- This piece carries the motor that swings a robotic thumb, and the fixed pin on which the thumb's hub turns.
- Datum: the swing axis, with z = 0 on the undersides of two 5.2 mm screw posts at (8, 9.6) and (17.5, -10). They take 1.6 × 6 thread-forming screws.
- Pin: 3 mm h8 × 6, top at z = 4.2. The inner ring of a 3 × 6 × 2.5 bearing rests at z = 1.7.
- Hub wheel: radius 9.1, from z = 0.3 up. Its two screws, with 3 mm heads, go in from below at radius 5.1, at 199° and 269°.
- Motor: 15 mm across, axis at (11, 0), face at z = -1.7. A 5.54 mm bush surrounds its shaft. One M1.6 screw sits at (5.5, 0); two 2.98 mm pegs of a pinion bearing sit at (13.75, ±4.76).
- Room: bore of radius 9.4 round the swing axis; wall of radius 27 about (32, 9), recessed to radius 8.3 round the motor.
- Tooth force: 24 N. Quantity: 20 a year.

What matters most is the 11.0 mm between pin and motor, since it sets the gear mesh. At 20 a year a solid PETG print is cheapest, but a print alone does not hold that distance. The pin hole and the bush seat are therefore reamed in one jig, together with the two 3 mm peg holes.

- The plate is 3 mm thick, thinned to 1.7 mm over the motor. The motor sits in a recess 15.4 mm wide and 1.3 mm deep.
- A boss 4.8 mm across and 1.7 mm high carries the bearing's inner ring and stays clear of its outer ring.
- The pin stands 3.5 mm deep in a 2.96 mm hole. The hole's lead-in and the pin's chamfered end take 0.3 mm each, so it is gripped for 2.9 mm. The tooth force reaches the pin 1.55 mm above the grip, where the edge pressure is 24 / (3 × 2.9) × (4 + 6 × 1.55 / 2.9) = 20 MPa at peak, less than half of the 45 MPa or so at which PETG yields. The hole stops 1.2 mm above the underside.
- Two 3.6 mm holes let the wheel's screws and a driver through.
- A disc of radius 9.2 closes the bore round the swing axis, and two ears reach the screw posts.

The part in FreeCAD (millimetres):

```python
"""Swing bracket, in the hand's coordinates: the swing axis stands at (-32, -9), and the brief's z = 0 is at z = 37.8."""

import math
import FreeCAD as App
import Part
from FreeCAD import Vector

Z = Vector(0, 0, 1)
GAP = 0.3  # between printed pieces that pass each other
LEAD = 0.3  # lead-in of bores and shaft ends
MOTOR_HOLES_R = 5.5
MOTOR_BORE, MOTOR_WALL, MOTOR_SCREW_TOP = 15.4, 1.7, 1.4
BEARING = (3, 6, 2.5)  # MR63ZZ
LIP_D, PROUD = 4.8, 0.6  # a bearing stands proud to centre its wheel
DOWEL_TIGHT = 2.96
SCREW_CLEAR = 1.8
SCREW_HEAD = 3
SCREW_POCKET = 3.4
SCREW_SINK = 0.4
MODULE = 0.5
WHEEL_Z, PINION_Z = 32, 12
CENTRES = MODULE * (WHEEL_Z + PINION_Z) / 2
WHEEL_SCREWS_R = 5.1
WHEEL_SCREWS_ANGLE = 35
BUSH_SEAT_D = 5.5
PINION_BRIDGE_HOLES = (120, 240)
BRIDGE_PEG_FIT = 3
THUMB_AT = (-32, -9)
THUMB_SWING = 54
HUB_FOOT = -3.9
CUFF_IN_R = 27
DECK = 44
BRACKET_TOP, BRACKET_T, BRACKET_R, BRACKET_MOTOR_R, BRACKET_EAR_R = 37.8, 3, 9.2, 8, 2.6
BRACKET_SCREWS, BRACKET_RIM_R, SWING_PIN_L = [(-24, 0.6), (-14.5, -19)], 9.5, 6


def toward(angle, radius=1, centre=(0, 0)):
    return centre[0] + radius * math.cos(math.radians(angle)), centre[1] + radius * math.sin(math.radians(angle))


SEAT_L = BEARING[2] - PROUD
SWING_MOTOR = toward(0, CENTRES, THUMB_AT)
SWING_PIN_TOP = DECK + HUB_FOOT + SEAT_L


def outline(rounds):
    """The face inside a band that is stretched over the rounds."""
    pairs = list(zip(rounds, rounds[1:] + rounds[:1]))
    normals = [math.degrees(math.atan2(b[1] - a[1], b[0] - a[0]) - math.acos((a[2] - b[2]) / math.dist(a[:2], b[:2]))) for a, b in pairs]
    edges = []
    for k, (a, b) in enumerate(pairs):
        turn = (normals[k] - normals[k - 1]) % 360
        edges.append(Part.Arc(*(Vector(*toward(normals[k - 1] + turn * t, a[2], a), 0) for t in (0, 0.5, 1))).toShape())
        edges.append(Part.makeLine(Vector(*toward(normals[k], a[2], a), 0), Vector(*toward(normals[k], b[2], b), 0)))
    return Part.Face(Part.Wire(edges))


def upright(face, z0, z1):
    """Extrudes an (x, y) sketch from z0 to z1."""
    return face.translated(Vector(0, 0, z0)).extrude(Vector(0, 0, z1 - z0))


def hole(at, way, d, depth, lead=0):
    tool = Part.makeCylinder(d / 2, depth, at, way)
    if lead:
        tool = tool.fuse(Part.makeCone(d / 2 + lead, d / 2, lead, at, way))
    return tool


def countersink(at, way, depth, sunk=0):
    """For a countersunk 1.6 screw whose top lies sunk below at."""
    rim = SCREW_HEAD / 2 + 0.1
    head = Part.makeCylinder(rim, sunk + 0.05, at, way)
    cone = Part.makeCone(rim, SCREW_CLEAR / 2, rim - SCREW_CLEAR / 2, at + way * (sunk + 0.05), way)
    return Part.makeCylinder(SCREW_CLEAR / 2, depth, at, way).multiFuse([head, cone])


def motor_hole(angle):
    return Vector(*toward(180 + angle, MOTOR_HOLES_R, SWING_MOTOR), BRACKET_TOP)


bottom = BRACKET_TOP - BRACKET_T

plate = Part.makeCylinder(BRACKET_R, BRACKET_T, Vector(*THUMB_AT, bottom))  # closes the bore round the swing axis
ears = [upright(outline([(*SWING_MOTOR, BRACKET_MOTOR_R - 3), (*p, BRACKET_EAR_R)]), bottom, BRACKET_TOP) for p in BRACKET_SCREWS]
rim = Part.makeCylinder(BRACKET_RIM_R, BRACKET_T, Vector(*SWING_MOTOR, bottom)).common(
    Part.makeCylinder(CUFF_IN_R - GAP, BRACKET_T, Vector(0, 0, bottom)))
motor_wall = Part.makeCylinder(BRACKET_MOTOR_R, MOTOR_WALL, Vector(*SWING_MOTOR, BRACKET_TOP - MOTOR_WALL))
shoulder = Part.makeCylinder(LIP_D / 2, SWING_PIN_TOP - BEARING[2] - BRACKET_TOP, Vector(*THUMB_AT, BRACKET_TOP))  # shoulder of the inner ring
bracket = plate.multiFuse([*ears, rim, motor_wall, shoulder]).removeSplitter()

# One sunk screw holds the motor until two more go in through the pegs of the pinion's bearing.
cuts = [hole(Vector(*SWING_MOTOR, bottom), Z, MOTOR_BORE, BRACKET_T - MOTOR_WALL, LEAD),
        countersink(motor_hole(0), -Z, MOTOR_WALL, MOTOR_WALL - MOTOR_SCREW_TOP)]
for p in BRACKET_SCREWS:
    cuts.append(hole(Vector(*p, bottom), Z, SCREW_CLEAR, BRACKET_T))
    cuts.append(hole(Vector(*p, bottom), Z, SCREW_POCKET, SCREW_SINK))
for way in (-1, 1):  # the wheel's screws go in through these
    p = toward(THUMB_SWING + 180 + way * WHEEL_SCREWS_ANGLE, WHEEL_SCREWS_R, THUMB_AT)
    cuts.append(hole(Vector(*p, bottom), Z, SCREW_POCKET + 0.2, BRACKET_T))
cuts.append(hole(Vector(*THUMB_AT, SWING_PIN_TOP - BEARING[2]), -Z, DOWEL_TIGHT, SWING_PIN_L - BEARING[2], LEAD))
cuts.append(hole(Vector(*SWING_MOTOR, BRACKET_TOP), -Z, BUSH_SEAT_D, MOTOR_WALL, LEAD))
for angle in PINION_BRIDGE_HOLES:
    cuts.append(hole(motor_hole(angle), -Z, BRIDGE_PEG_FIT, MOTOR_WALL, LEAD))
for tool in cuts:
    bracket = bracket.cut(tool)

result = bracket.removeSplitter()
Part.show(result)
```
